People will lean on this one: it is the top cover of a robot's camera head, and it must take 100 N down anywhere. It is also the lid that the fitter closes last and removes first.

Origin at the crossing of the pan and tilt axes, y forward, z up. The head's outer surface is given: 164 mm wide and about 131 mm above the origin at its highest. Your part forms it down to the light strips on the cheeks, whose outer edge is an arc of 334.7 mm radius about y = 223, z = −252, and forward to y = 108. The shell below lies 2.4 mm under the surface where the two lap.

The shell offers six seats with 3.4 mm holes, reached from below by 2.9 mm screws that stand 6.5 mm out of them: (±45, −86, 6), (±62, −39, −8) and (±62, 89, −21). The camera frame inside reaches x ±46, the cameras on its front ±50, and the tilt servo on its right x = 67 between y = ±10. Sixty a year, indoors.

The screws come from below, so nothing shows on top, and the seats lie far beneath the roof. I therefore run six posts from the roof straight down to them. They carry a hand's load to the shell without bending the skin's edges.

Each post is 9 mm thick: 100 N on a single one is 100/59 = 1.7 MPa at its screw hole. The front posts are about 145 mm long and stand 11 mm outside the camera frame and 7 mm outside the cameras. The servo lies between the front and the middle posts, 24 mm clear of the nearer one. Their ends have 2.3 mm holes, 9 mm deep, for the 6.5 mm of screw.

Long posts under a closed, curved roof are awkward to mould and simple to print, so the hood is PA12, painted. The skin is 2.2 mm thick and laps the shell with a 0.2 mm gap. Its lower edge follows the light strips at a 335 mm radius, 0.3 mm clear of them.

The rear edge has four small notches, and each side a 2 mm hole.

The model, in build123d:

```python
"""Hood. The brief's origin, where the pan and tilt axes cross, lies at (0, -105, 568) here; the axes point the same way."""

import math
from functools import cache
from build123d import *

HEAD_ROWS = [  # y, half width, bottom, top
    (18, 66, 548, 684), (18, 76, 538, 694), (11, 80, 534, 698), (-4, 81, 532, 700), (-34, 82, 531, 699), (-80, 82, 533, 687),
    (-128, 80, 541, 668), (-175, 77, 553, 648), (-205, 73, 565, 634), (-218, 63, 578, 626), (-218, 47, 592, 613)]
HOOD_WALL = 2.2
HOOD_EDGE = [(-60, 549), (-158, 556, 80), (-199, 600, 70), (-208, 625, 25), (-230, 640)]  # y, z, radius
ARC_CENTRE = (118, 316)
ARC_R = 335
ARC_FOOT = 550
HOOD_SCREWS, HOOD_SEAT = [(45, -191, 571), (62, -144, 557), (62, -16, 544)], 3
HOOD_NOTCHES, PINHOLE_AT = (-54, -18, 18, 54), (-3, 650)  # x on the hood's rear edge; y and z on its sides


def mix(a, b, t):
    return a + (b - a) * t


def fair(rows, rounds=2, mirrored=()):
    """Rows on the cubic spline that the given rows control. It runs on through both ends into its mirror image if some columns are mirrored."""
    def beyond(row, end):
        return [(-v if k in mirrored else v) if mirrored else 2 * e - v for k, (v, e) in enumerate(zip(row, end))]
    for _ in range(rounds):
        rows = [beyond(rows[1], rows[0]), *rows, beyond(rows[-2], rows[-1])]
        rows = [row for a, b, c in zip(rows, rows[1:], rows[2:])
                for row in ([(u + 6 * v + w) / 8 for u, v, w in zip(a, b, c)], [(v + w) / 2 for v, w in zip(b, c)])][:-1]
    return rows


def tangents(line):
    """A line is the right half of a closed curve, from the centre plane round to the centre plane."""
    ends = [Vector(-line[1].X, line[1].Y, line[1].Z), *line, Vector(-line[-2].X, line[-2].Y, line[-2].Z)]
    return [(b - a).normalized() for a, b in zip(ends, ends[2:])]


def sunk(lines, depth, closed=False):
    """The lines of the surface that lies depth under the given one. The first line is a flat mouth, or a flat end if closed; the last is a flat end."""
    def flat(line):
        return (line[-1] - line[0]).cross(Vector(1, 0, 0)).normalized()
    middle = len(lines[0]) // 2
    hand = math.copysign(1, tangents(lines[0])[middle].cross(lines[-1][middle] - lines[0][middle]).X)
    axis = (lines[-1][0] + lines[-1][-1] - lines[0][0] - lines[0][-1])
    first, last = (flat(line) * math.copysign(1, way * flat(line).dot(axis)) for line, way in ((lines[0], -1), (lines[-1], 1)))
    result = []
    for k, line in enumerate(lines):
        moved = []
        for i, (p, t) in enumerate(zip(line, tangents(line))):
            m = t.cross(p - lines[k - 1][i]).normalized() * hand if k else first
            n = t.cross(lines[k + 1][i] - p).normalized() * hand if k + 1 < len(lines) else last
            c, d = m.dot(n), depth if k or closed else 0
            moved.append(p - (m + n) * (depth / (1 + c)) if d == depth else p - (m * (d - c * depth) + n * (depth - c * d)) / (1 - c * c))
        result.append(moved)
    return result


def ring(line):
    """The closed curve through a line and its mirror image, a long one in six spans that meet smoothly."""
    points = [*line, *(Vector(-p.X, p.Y, p.Z) for p in line[-2:0:-1])]
    count, half = len(points), len(line) - 1
    if half < 30:
        return Wire([Edge.make_spline(points, periodic=True, parameters=list(range(count + 1)))])
    def slope(k):
        return ((points[(k + 1) % count] - points[k - 1]) * 8 - (points[(k + 2) % count] - points[k - 2])) / 12
    knots = [round(half * share) for share in (0.11, 0.49, 0.81)]
    knots += [count - k for k in knots[::-1]]
    return Wire([Edge.make_spline([points[k % count] for k in range(a, b + 1)], [slope(a), slope(b % count)], parameters=list(range(b - a + 1)), scale=False)
                 for a, b in zip(knots, [*knots[1:], knots[0] + count])])


def skin(lines, smooth=()):
    """A solid lofted through the lines: straight from each to the next, but flowing through each (first, last) of smooth."""
    rings, flows, k = [ring(line) for line in lines], dict(smooth), 0
    faces = [Face(rings[0]), Face(rings[-1])]
    while k < len(rings) - 1:
        last = flows.get(k, k + 1)
        faces += Shell.make_loft(rings[k:last + 1], ruled=last == k + 1).faces()
        k = last
    return Solid(Shell(faces)).fix()


def corners(points):
    """A flat face from corners (x, y) or (x, y, radius)."""
    spots, edges, turns = [Vector(p[0], p[1]) for p in points], [], []
    for k, (p, given) in enumerate(zip(spots, points)):
        a, b = (spots[k - 1] - p).normalized(), (spots[(k + 1) % len(spots)] - p).normalized()
        radius, half = (given[2] if len(given) > 2 else 0), math.radians(a.get_angle(b) / 2)
        reach = radius / math.tan(half)
        turns.append((p + a * reach, p + (a + b).normalized() * (radius / math.sin(half) - radius), p + b * reach) if radius else (p, None, p))
    for before, (start, middle, end) in zip([turns[-1], *turns], turns):
        if (start - before[2]).length > 1e-6:
            edges.append(Edge.make_line(before[2], start))
        if middle is not None:
            edges.append(Edge.make_three_point_arc(start, middle, end))
    face = Face(Wire(edges))
    return face if face.normal_at().Z > 0 else -face


def both_sides(half):
    """Corners of a symmetric outline from those of its right half."""
    return [*half, *((-p[0], *p[1:]) for p in half[::-1] if p[0])]


def oblong(width, height, radius):
    return corners(both_sides([(width / 2, -height / 2, radius), (width / 2, height / 2, radius)]))


def prism(plane, face, start, end):
    return Solid.extrude(plane.offset(start) * face, plane.z_dir * (end - start))


def beyond(plane, height=0, way=1):
    """All that lies on one side of a plane."""
    return prism(plane, oblong(1400, 1400, 0), height, height + way * 700)


@cache
def head_body(depth=0):
    lines = []
    for y, w, low, high in fair(HEAD_ROWS, 1):
        k, soft = (high - low) / 165, min(max(-y / 150, 0), 1)
        half = [(0, low), (w * 0.4, low), (w * mix(0.68, 0.6, soft), low), (w * 0.84, low + k * mix(8, 4, soft)), (w * 0.99, low + k * 20),
                (w, low + k * mix(30, 46, soft)), (w, low + k * 80), (w * 0.96, low + k * mix(125, 115, soft)), (w * mix(0.84, 0.8, soft), high - k * mix(5, 14, soft)), (w * 0.42, high), (0, high)]
        lines.append([Vector(x, y, z) for x, z in fair(half, 1, mirrored=(0,))])
    return skin(sunk(lines, depth, closed=True), [(2, len(lines) - 3)])


SIDE = {1: Plane.YZ, -1: Plane(origin=(0, 0, 0), x_dir=(0, -1, 0), z_dir=(-1, 0, 0))}
REAR, FRONT = Plane.XZ, Plane(origin=(0, 0, 0), x_dir=(-1, 0, 0), z_dir=(0, 1, 0))


def peg(plane, d, start, end):
    return Solid.make_cylinder(d / 2, end - start, plane.offset(start))


def across(points, half=100):
    """An outline in y and z, drawn right through the head."""
    return prism(SIDE[1], corners(points), -half, half)


def arc_disc(radius):
    return peg(SIDE[1].shift_origin((0, *ARC_CENTRE)), 2 * radius, -100, 100)


def hood_zone(lap=0):
    """Where the hood lies, seen from the side, less the lap by which the black shell reaches under it."""
    edge = [(y + lap * (z > 590), z + lap * (z < 620), *r) for y, z, *r in HOOD_EDGE]
    return across([(30, ARC_FOOT + lap), *edge, (-230 + lap, 720), (30, 720)]) - arc_disc(ARC_R + lap)


def hood_screw_planes():
    return [Plane(origin=point) for point in both_sides(HOOD_SCREWS)]


with BuildPart() as hood:
    add(head_body() - head_body(HOOD_WALL))
    add(hood_zone(), mode=Mode.INTERSECT)
    add(beyond(FRONT, 3), mode=Mode.SUBTRACT)
    add([prism(REAR, Pos(x, 630) * oblong(3, 40, 0), 195, 230) - Pos(0, 2.5) * hood_zone() for x in HOOD_NOTCHES], mode=Mode.SUBTRACT)
    add(peg(SIDE[1].shift_origin((0, *PINHOLE_AT)), 2, -100, 100), mode=Mode.SUBTRACT)
    add([peg(p, 9, HOOD_SEAT, 160) & head_body(1) for p in hood_screw_planes()])  # posts
    add([peg(p, 2.3, 0, HOOD_SEAT + 9) for p in hood_screw_planes()], mode=Mode.SUBTRACT)

result = hood.part
```
